An air gripper has to hang sideways under a robot's tool flange, and this piece joins the two. The flange is ISO 9409-1-50-4-M6: four M6 on a 50 mm circle, a 31.5 H7 recess 6 mm deep, and a 6 mm pin on the same circle, 45° from the screws. Take the flange's centre as datum and the pin's direction as forward. The gripper's mounting face is upright, 25 mm to one side. Its four M5 screws come through the gripper toward that face, 22 mm apart forward and 34 mm apart in height, centred 27 mm forward and 43 mm down. Its top is 18 mm down. A clip for a 6 mm air tube needs an M4 thread on the same face, 14 mm back and 25 mm down. Gripper, fingers and blank weigh about 1.2 kg, centred about 110 mm forward, and see 3 g. Coolant reaches it. 300 yearly.

Two faces at right angles that must place a gripper accurately are best milled from one piece. I use 6061-T6 bar, machined in three set-ups. A bent plate would spring and lose the angle.

The top plate is 9 mm thick. A spigot 4 mm high centres it in the flange's recess, and a reamed 6 mm hole takes the pin, so the bracket returns to its place after a change. The gripper doesn't. It covers one of the M6 screws, so it has to come off first, and only its M5 screws place it on the upright. In their 5.5 mm holes it can shift 0.25 mm each way and tilt 0.7°, so the robot's grip point must be taught again after each change. The M6 screws go in from below before the gripper. Their heads end 15 mm down, 3 mm above it.

The upright's inner face is the gripper's seat, at 25 mm. The nearest screw heads reach 22.7 mm, so they clear it by 2.3 mm.

The upright is 10 mm thick for its threads: two diameters of M5 in aluminium. Strength isn't an issue. 1.2 kg at 3 g is 35 N, which 34 mm below the plate gives under 1 MPa over the 92 mm width. Sideways, 110 mm forward, it also twists the upright with 3.9 N m, which adds about 1.3 MPa of shear. 6061-T6 yields at about 275 MPa. At 78 mm high it covers the gripper's full height.

CAD program (CadQuery, mm):

```python
"""Gripper bracket."""

import math
import cadquery as cq

DRILL_POINT = 0.5 / math.tan(math.radians(59))  # height of a drill's cone, times its diameter
REAMING = 0.2  # left in a drilled hole for the reamer
FIT = 0.03  # taken off a spigot that slides into an H7 bore
LEAD = 0.5  # lead-in chamfer

FLANGE_RECESS = (31.5, 6)
FLANGE_CIRCLE = 50
SCREW_CLEARANCE = 6.6
PIN_D, PIN_DEPTH = 6, 5.5

TUBE_CLIP_BORE, TUBE_CLIP_WALL = 6, 3
TUBE_CLIP_SCREW = TUBE_CLIP_BORE / 2 + TUBE_CLIP_WALL + 6  # from the clip's centre
BRACKET_WIDTH, BRACKET_Y, BRACKET_HEIGHT, BRACKET_TOP, BRACKET_SIDE, BRACKET_SPIGOT = 92, (-35, 32), 78, 9, 10, 4
GRIPPER_Z = -43
REAR_PORT_Z = GRIPPER_Z + 6

near, far = BRACKET_Y
bracket = (
    cq.Workplane("YZ")
    .polyline([
        (far, 0), (near, 0), (near, -BRACKET_HEIGHT), (near + BRACKET_SIDE, -BRACKET_HEIGHT),
        (near + BRACKET_SIDE, -BRACKET_TOP), (far, -BRACKET_TOP),
    ])
    .close()
    .extrude(BRACKET_WIDTH / 2, both=True)
)
spigot = (
    cq.Workplane("XY")
    .circle((FLANGE_RECESS[0] - FIT) / 2)
    .extrude(BRACKET_SPIGOT)
    .faces(">Z")
    .chamfer(LEAD)
)
bracket = bracket.union(spigot)

# screws
bracket = (
    bracket.copyWorkplane(cq.Workplane("XY"))
    .polarArray(FLANGE_CIRCLE / 2, 45, 360, 4)
    .hole(SCREW_CLEARANCE, BRACKET_TOP)
)

# pin: reamed, with the drilled hole below
drill_d = PIN_D - REAMING
drill_depth = PIN_DEPTH + 1
pin = (
    cq.Workplane("XZ", origin=(FLANGE_CIRCLE / 2, 0, 0))
    .polyline([
        (0, 0), (PIN_D / 2, 0), (PIN_D / 2, -PIN_DEPTH), (drill_d / 2, -PIN_DEPTH),
        (drill_d / 2, -drill_depth), (0, -drill_depth - DRILL_POINT * drill_d),
    ])
    .close()
    .revolve(360, (0, 0, 0), (0, 1, 0))
)
bracket = bracket.cut(pin)

# clip and gripper: tapped through the side
side = cq.Workplane("XZ", origin=(0, near, 0))
bracket = (
    bracket.copyWorkplane(side)
    .pushPoints([(-14, REAR_PORT_Z + TUBE_CLIP_SCREW)])
    .hole(4, BRACKET_SIDE)
)
bracket = (
    bracket.copyWorkplane(side)
    .center(27, GRIPPER_Z)
    .rarray(22, 34, 2, 2)
    .hole(5, BRACKET_SIDE)
)

result = bracket
```
